This part carries both front motors of a small four-rotor aircraft. Datum: aircraft centre, x sideways, y aft, mm.

- Motors stand on top at (±95.5, -81), with M3 screws on a cross of 16 and 19 mm circles. A shaft end with a 6 mm clip reaches 2.3 below the mounting face. The leads leave inboard and go down through the part with a plug of 11.6 x 5.2.
- Supports below: M3 posts at (±34.2, -73.2) and (±26.5, -94.5).
- A 2 thick deck meets it flush from behind. The deck's end is 7 wide at y -58 and widens at 45 degrees to 32. A plate under the joint has M2 holes at (±12, -54).
- An upright 1.5 thick stands below at y -88.75, with tabs 4.4 wide at x ±26.5. Its middle, 36 wide, rises ahead of y -88.
- Load: 4.4 N up at each motor, with less than 0.5 mm of lift.
- Yearly need: 1,500.

Lift at the motors decides the section. From motor to nearest post is 61 mm. With 2 mm of 7075-T6 and about 25 mm of width left at the post hole, the arm gives some 16 N/mm and lifts 0.3 mm; stress is only 16 MPa. One flat piece from motor to motor keeps any joint out of the arms. It is routed, tumbled and anodised.

Four radial slots at each motor take 16 or 19 mm circles, round an 8 mm hole that clears the clip. A 13 x 6 mm slot inboard passes the plug and still leaves 17 mm of metal beside it. Two 3.2 mm slots along each arm leave slim rails at its edges and save about 2.5 g in all.

The rear edge has a 45 degree notch that follows the deck with a 0.3 mm gap. At the nose, a notch 38 mm wide clears the upright, whose tabs enter 7.6 x 1.7 mm slots.

The model, in CadQuery:

```python
"""Front wing."""

import math

import cadquery as cq

PLATE_T = 2
THIN_T = 1.5  # the upright at the nose
M2_HOLE, M3_HOLE = 2.2, 3.2
CORNER_R, FINE_R = 1.5, 0.8  # routed corners
MOTOR_X, MOTOR_Y = 95.5, 81
TIP_R = 12.5
MOUNT_SHORT, MOUNT_LONG = 16, 19  # the 16 x 19 motor cross, M3
SHAFT_ROOM = 8
LEAD_SLOT_W, LEAD_SLOT_L, LEAD_SLOT_AT = 6, 13, 16.5  # passes the motor's plug; its outer end lies under the motor
SIGHT_D, SIGHT_AT = 3, 30.5
RAIL_SLOT_W = 3.2
NOSE_Y, NOSE_NOTCH = -88, 19
FRONT_EDGE = [(24, -97.5), (35.5, -97), (38, -99.5), (70, -96.5), (73, -93.5), (MOTOR_X, -92), (MOTOR_X, -70), (73, -69.5), (70.5, -66.5), (38, -65.5), (34.5, -68.5), (20, -55), (20, -47)]
FRONT_RAIL_SLOTS = [[(38.5, -70.5), (40, -69.3), (68.5, -70.3), (69.8, -71.8)], [(38, -94), (39.3, -95.3), (68.5, -92.7), (69.8, -91.2)]]
FRONT_POSTS = [(34.2, -73.2), (26.5, -94.5)]
VENT_X, VENT_YS, VENT_L, VENT_W = 6.8, (-64.3, -74.3), 7.5, 3.3
DECK_Y = 0.5
DECK_HALF, DECK_SIDE, DECK_TAPER = 16, 46, 12.5  # its ends are cut at 45 degrees and let into the wings
SEAM = 0.3
SPLICE_AT, SPLICE_PITCH = 54.5, 12
TAB_SLOT_L = 7.6
TAB_SLOT_W = 1.7
NOSE_TAB_X = 26.5
NOSE_MID_Y = NOSE_Y - THIN_T / 2
BOARD_EDGE = [(NOSE_NOTCH, -93), (24, -99), (30.5, -99), (39, -73), (28, -62.5), (18, -62.5), (18, -59), (23, -58), (23, -50), (17.5, -47), (17.5, -23.5), (19.5, -19), (19.5, 25), (17, 29), (17, 46.5), (29, 48.5), (42, 53.5), (48.5, 58), (43, 79)]


def both_sides(half):
    """The points of the +x half, then their mirror images in the order that closes an outline."""
    return [*half, *[(-x, y) for x, y in reversed(half) if x]]


SPLICE_YS = (DECK_Y - SPLICE_AT, DECK_Y + SPLICE_AT)


def rail_slot(path):
    """The long slot with hooked ends that leaves a rail along an arm."""
    slot = cq.Workplane("XY")
    for a, b in zip(path, path[1:]):
        angle = math.degrees(math.atan2(b[1] - a[1], b[0] - a[0]))
        slot = slot.union(
            cq.Workplane("XY", origin=((a[0] + b[0]) / 2, (a[1] + b[1]) / 2, 0))
            .slot2D(math.dist(a, b) + RAIL_SLOT_W, RAIL_SLOT_W, angle)
            .extrude(PLATE_T)
        )
    return slot


def arm_cuts(y, rail_slots):
    """Motor mount, lead slot, sight hole and rail slots of both arms of a wing."""
    cuts = (
        cq.Workplane("XY", origin=(MOTOR_X, y, 0))
        .circle(SHAFT_ROOM / 2)
        .polarArray((MOUNT_SHORT + MOUNT_LONG) / 4, 45, 360, 4)
        .slot2D((MOUNT_LONG - MOUNT_SHORT) / 2 + M3_HOLE, M3_HOLE)
        .pushPoints([(-LEAD_SLOT_AT, 0)])
        .slot2D(LEAD_SLOT_L, LEAD_SLOT_W)
        .pushPoints([(-SIGHT_AT, 0)])
        .circle(SIGHT_D / 2)
        .extrude(PLATE_T)
    )
    for path in rail_slots:
        cuts = cuts.union(rail_slot(path))
    return cuts.union(cuts.mirror("YZ"))


seam_y = DECK_Y - DECK_SIDE - DECK_TAPER - SEAM
seam_x = DECK_HALF - DECK_TAPER + SEAM / 2
ear_y = FRONT_EDGE[-1][1]
tips = cq.Workplane("XY").pushPoints(both_sides([(MOTOR_X, -MOTOR_Y)])).circle(TIP_R).extrude(PLATE_T)
wing = (
    cq.Workplane("XY")
    .polyline(both_sides([(NOSE_NOTCH, NOSE_Y), BOARD_EDGE[0], *FRONT_EDGE, (seam_x + ear_y - seam_y, ear_y), (seam_x, seam_y)]))
    .close()
    .extrude(PLATE_T)
    .union(tips)
)
wing = (
    wing.edges("|Z")
    .filter(lambda e: abs(e.Center().y - NOSE_Y) > 0.1 and abs(e.Center().x) < MOTOR_X)
    .fillet(CORNER_R)
)
wing = wing.edges("|Z").filter(lambda e: abs(e.Center().y - NOSE_Y) < 0.1).fillet(FINE_R)
wing = wing.cut(arm_cuts(-MOTOR_Y, FRONT_RAIL_SLOTS))

for side in (1, -1):
    vents = (
        cq.Workplane("XY")
        .pushPoints([(side * VENT_X, y) for y in VENT_YS])
        .slot2D(VENT_L, VENT_W, side * 45)
        .extrude(PLATE_T)
    )
    wing = wing.cut(vents)

holes = (
    cq.Workplane("XY")
    .pushPoints(both_sides([(NOSE_TAB_X, NOSE_MID_Y)]))
    .slot2D(TAB_SLOT_L, TAB_SLOT_W)
    .pushPoints(both_sides(FRONT_POSTS))
    .circle(M3_HOLE / 2)
    .pushPoints(both_sides([(SPLICE_PITCH, SPLICE_YS[0])]))
    .circle(M2_HOLE / 2)
    .extrude(PLATE_T)
)

result = wing.cut(holes)
```
